Places are in millimetres from a robot finger's root axis: (toward the finger's back, along the finger).

- The part pulls a rocker at the middle joint from a crank at the root; two work side by side and share 226 N at peak.
- Crank end: turns on a hard 2.5 mm spacer at (-3.5, 11.3), which swings about 40 degrees forward round the root at a radius of 11.8. A fixed guard reaches 9.2 from the root axis.
- Rocker end: a 2 mm pin at (5.6, 40.4), 5.2 from the middle joint's axis at (6.9, 35.3). The pin turns in the rocker and must stay fixed in this part.
- A spring 5.9 across surrounds the middle axis in the same layer; pass in front of it.
- A rubber pad's lower edge is at (-5.8, 13.3), also in the way when folded.
- Layer: 1.7 wide. Greased. 1,800 a year.

The two pins are 30.5 mm apart, but a straight bar between them fails twice. Open, its centre line passes 2.7 mm from the middle axis, inside the spring's 2.95 mm radius. Folded, it would run through the pad's lower edge. So the link bows back past the pad and then forward round the spring. When open, the bow clears the spring by about 0.4 mm; the eye beside it clears it by 0.25 mm.

The bow costs strength, because the pull no longer runs through the metal. Each link takes 113 N about 3.3 mm off its line, so 373 N mm bend a section of 2.9 × 1.5 mm. That is about 175 MPa, or 200 MPa with the direct pull. Hard 301 strip yields at 950 MPa and is cut to this shape by laser at no extra cost.

Both eyes are reamed: 2.53 mm to turn on the spacer, 1.99 mm to grip the pin. The crank end has a 2.2 mm radius, which leaves 0.4 mm to the guard.

CAD program (FreeCAD, mm):

```python
"""Long link, lying flat: the crank eye is at the origin, the rocker eye on +X, and +Y points to the finger's front."""

import math
import FreeCAD as App
import Part
from FreeCAD import Vector


def spot(centre, radius, angle):
    return (centre[0] + radius * math.cos(math.radians(angle)), centre[1] + radius * math.sin(math.radians(angle)))


ORIGIN = (0, 0)
FIRST_LENGTH, FIRST_LEAN = 36, -11
MIDDLE = spot(ORIGIN, FIRST_LENGTH, 90 + FIRST_LEAN)
CRANK_ARM = 11.8
CRANK_ANGLE = 107
LONG_LINK_EYE = 2.2
ROCKER_LONG, ROCKER_LONG_ANGLE = 5.2, 104
CRANK_PIN = spot(ORIGIN, CRANK_ARM, CRANK_ANGLE)
LONG_PIN = spot(MIDDLE, ROCKER_LONG, ROCKER_LONG_ANGLE)
LINK_SHEET = 1.5
LINK_PIN = 2
CRANK_SPACER = 2.5
RUNNING = 0.03
PIN_PRESS = 0.01
UP = Vector(0, 0, 1)


def drill(shape, eyes, thickness):
    """Cuts the holes out of the part, each with a 45 degree sink at the top."""
    for at, d in eyes:
        sink = round(d, 1) + 0.3
        shape = shape.cut(Part.makeCylinder(d / 2, thickness + 2, Vector(*at, -1)))
        shape = shape.cut(Part.makeCone(0, sink, sink, Vector(*at, thickness - sink / 2)))
    return shape


def upright_edge(shape, x, y):
    """The upright edge that lies nearest to the given place."""
    edges = [e for e in shape.Edges if e.BoundBox.ZLength > LINK_SHEET / 2]
    return min(edges, key=lambda e: math.hypot(e.CenterOfMass.x - x, e.CenterOfMass.y - y))


def outline(*points):
    """A polygon, as thick as the sheet; a third number rounds its corner."""
    corners = [Vector(point[0], point[1], 0) for point in points]
    shape = Part.Face(Part.makePolygon(corners + corners[:1])).extrude(UP * LINK_SHEET)
    for x, y, radius in [point for point in points if len(point) > 2]:
        shape = shape.makeFillet(radius, [upright_edge(shape, x, y)])
    return shape


LONG_SPAN = math.dist(CRANK_PIN, LONG_PIN)
LONG_LINK_EYES = ((ORIGIN, CRANK_SPACER + RUNNING), ((LONG_SPAN, 0), LINK_PIN - PIN_PRESS))


def dog_bone(span, first, second, bar, blend=1.5):
    first_eye = Part.makeCylinder(first, LINK_SHEET)
    # turned so that its seam lies inside the bar
    second_eye = Part.makeCylinder(second, LINK_SHEET).rotated(Vector(0, 0, 0), UP, 145).translated(Vector(span, 0, 0))
    shape = bar.multiFuse([first_eye, second_eye]).removeSplitter()
    # the front corner at the second eye stays sharp
    corners = [(first, -1.4), (first, 1.4), (span - second, -1.4)]
    return shape.makeFillet(blend, [upright_edge(shape, x, y) for x, y in corners])


def long_link():
    """Bowed back, to pass behind the first pad, and then forward, round the middle spring. At the drive's peak the bow bears 200 MPa."""
    bar = outline((-0.3, -1.3), (8.8, -5.4, 8), (26.2, 0.9, 3), (LONG_SPAN, -0.8), (LONG_SPAN, 1.6), (26.6, 3.25, 5), (8.4, -2.2, 6), (0.3, 1.1))
    return dog_bone(LONG_SPAN, LONG_LINK_EYE, 2, bar, blend=0.6)


# hard-rolled strip, 950 MPa yield; its crank eye turns in grease, the other grips its pin
plate = drill(long_link(), LONG_LINK_EYES, LINK_SHEET)

result = plate
Part.show(result)
```
